A slider in a greased slot limits how far our robot turns. Something has to keep it from climbing out; that is this part. One per robot, 200 a year.

Datum is the robot's turning axis, with x outward, y along the slot and z = 0 on the machined top of the housing, which spans x = 262 to 349, y = ±147. The slot spans x = 258.5 to 329.5, y = ±128. The slider has a ledge at x = 314 to 329, 0.5 mm below the top; inward of that it stands up through the slot. A dog on the robot sweeps past at up to 299.5 mm radius, 3 mm above the top.

In a crash, buffers in the slot fold to 54 mm across, about an axis at x = 299, z = -20. The slider then tips and lifts by some 2.5 mm. The part must give way that far and stay on; it is replaced afterwards.

Only the slider's outer ledge can be held, so the part is a strip along the outer side of the slot, from x = 318 to 348. It covers 11 mm of the ledge and leaves 4 mm to the upright part of the slider. The folded buffers pass just below its inner edge.

At each end the strip turns inward into a lug beyond the slot, with two 6.6 mm holes for M6 screws. The lug's inner edge slants, which keeps it at 303 mm radius, clear of the sweeping dog.

There are no screws between the ends. That leaves 274 mm of free strip, 30 mm wide and 6.35 mm thick, which can bow by the 2.5 mm that the tipping slider needs. S355 is tough enough to bend there rather than crack. Flat work like this is laser-cut, then drilled and painted.

CAD program (FreeCAD, mm):

```python
"""Stop keeper. Here outward is minus x, so the brief's x = 318 is -318; z = 0 is the underside, on the housing."""

import math
import FreeCAD as App
import Part
from FreeCAD import Vector

CLEARANCE = {3: 3.4, 4: 4.5, 5: 5.5, 6: 6.6, 8: 9, 10: 11, 12: 13.5, 16: 17.5, 24: 25}
RANGE = {"A1": (-185, 185), "A2": (-140, -5), "A3": (0, 155), "A5": (-125, 55), "A6": (-350, 350)}
CRASH_BUFFER = (40, 60, 8, 7)
TOWER_X = -350
DOG = ((256, 22), (299, 15))
DOG_OVERRUN = 1
SLIDER = (70, 54, 74)
SLIDER_NOSE = (55, 20)
SLIDER_PLAY = 0.5
SLIDER_POCKET = (54, 17)
SLIDER_TRAVEL = round(SLIDER_NOSE[1] / 2 + DOG[0][1] + DOG[0][0] * math.sin(math.radians(RANGE["A1"][1] + DOG_OVERRUN - 180)) - SLIDER_PLAY)
SLOT_END = SLIDER_TRAVEL + SLIDER[1] / 2 - SLIDER_POCKET[1] + CRASH_BUFFER[1]
KEEPER, KEEPER_T = [(-318, SLOT_END, 4), (-275, SLOT_END, 3), (-266, 146, 3), (TOWER_X + 2, 146, 4)], 6.35  # one half of its outline, which clears the folds of the buffers


def outline(corners):
    """A closed outline through corners (x, y, radius)."""
    points, bends = [Vector(x, y, 0) for x, y, r in corners], []
    for k, (p, (x, y, r)) in enumerate(zip(points, corners)):
        u = (points[k - 1] - p).normalize()
        v = (points[(k + 1) % len(points)] - p).normalize()
        half = u.getAngle(v) / 2
        bends.append((p + u * (r / math.tan(half)), p + (u + v).normalize() * (r / math.sin(half) - r), p + v * (r / math.tan(half))))
    edges = []
    for before, bend in zip(bends[-1:] + bends, bends):
        edges.append(Part.LineSegment(before[-1], bend[0]).toShape())
        edges.append(Part.Arc(*bend).toShape())
    return Part.Face(Part.Wire(edges))


def mirrored(half):
    """An outline that is symmetric about x, from the corners of one half."""
    return [*half, *((x, -y, *r) for x, y, *r in half[::-1])]


KEEPER_SCREWS = mirrored([(-339, 137), (-282, 137)])  # M6

plate = outline(mirrored(KEEPER)).extrude(Vector(0, 0, KEEPER_T))
holes = [Part.makeCylinder(CLEARANCE[6] / 2, KEEPER_T, Vector(x, y, 0)) for x, y in KEEPER_SCREWS]

result = plate.cut(holes)
Part.show(result)
```
